A pinion under a microscope's stage walks along this fixed rack and so carries the upper plate fore and aft. Datum: optical axis x = y = 0, x to the right, y to the back; heights from the underside of the fixed lower plate.

- Lower plate: right edge at x 43.5; M3 threads at (39.5, 3) and (39.5, 51)
- Pinion: 32 teeth, module 0.5, 20° pressure angle, upright axis at x 55, teeth from -5.7 to -0.75 mm; its axis travels from y 4 to y 54
- Backlash: to be set at assembly
- Upper plate: passes 0.3 mm above height 0, outside the lower plate's edge
- Neighbours below the plate: carriage to x 25, vernier up to y -14
- Tooth load: about 40 N mm of knob torque / 8 mm = 5 N
- Wiped with 70% ethanol; 2,000 a year

The load is small, so reach and mesh shape this part. The pinion's axis covers 50 mm. The rack runs from y -3 to 59, 62 mm in all, so at both ends there are still whole teeth beyond the point of contact.

It is a flat bar, 5 mm thick, screwed under the lower plate. Its teeth stand about 4 mm outside the plate's edge, where the pinion can reach them. The top is flat and stays at height 0, because the upper plate passes only 0.3 mm above. Over the pinion's height 4.25 mm of tooth are in mesh, ample for 5 N.

The two holes are 3.4 mm for M3 screws. That play lets the fitter push the rack toward the pinion until the backlash is right, then tighten. Between holes and tooth roots about 5 mm of metal remain.

I mill it from brass C360 bar and then cut the teeth. Brass cuts with little burr and doesn't rust under the wiping. The bar is blackened.

The part in CadQuery (millimetres):

```python
"""Y rack. x and y are the brief's; z = 135 (STAGE_Z) is its height 0, the underside of the lower plate."""

from math import pi, radians, tan
import cadquery as cq

CLEAR = {2: 2.4, 2.5: 2.9, 3: 3.4, 4: 4.5}
MESH = 0.07
MODULE = 0.5
BACKLASH = 0.05
STAGE_Z = 135
POST = (55, 38.5)
Y_TEETH = 32
Y_RACK_X, Y_RACK_SPAN, Y_RACK_SCREWS = POST[0] - MODULE * Y_TEETH / 2 + MESH, (-3, 59), [(39.5, 3), (39.5, 51)]


def rack_gaps(x, y, first, last):
    """Corners of the tooth gaps along y, counted from (x, y) on the pitch line; the teeth point along +x."""
    half = lambda z: (pi * MODULE / 2 + BACKLASH) / 2 + z * tan(radians(20))
    gap = [(z, s * half(z)) for s, z in ((-1, MODULE), (-1, -1.25 * MODULE), (1, -1.25 * MODULE), (1, MODULE))]
    return [(x + dx, y + k * pi * MODULE + dy) for k in range(first, last + 1) for dx, dy in gap]


Y_RACK = (Y_RACK_X, POST[1]), -25, 12

(pitch_x, pitch_y), first, last = Y_RACK
y0, y1 = Y_RACK_SPAN
tip = Y_RACK_X + MODULE

result = (
    cq.Workplane("XY", origin=(0, 0, STAGE_Z - 5))
    .polyline([(36, y0), (tip, y0)] + rack_gaps(pitch_x, pitch_y, first, last) + [(tip, y1), (36, y1)])
    .close()
    .extrude(5)
    .faces(">Z")
    .workplane(origin=(0, 0, STAGE_Z))
    .pushPoints(Y_RACK_SCREWS)
    .hole(CLEAR[3])
)
```
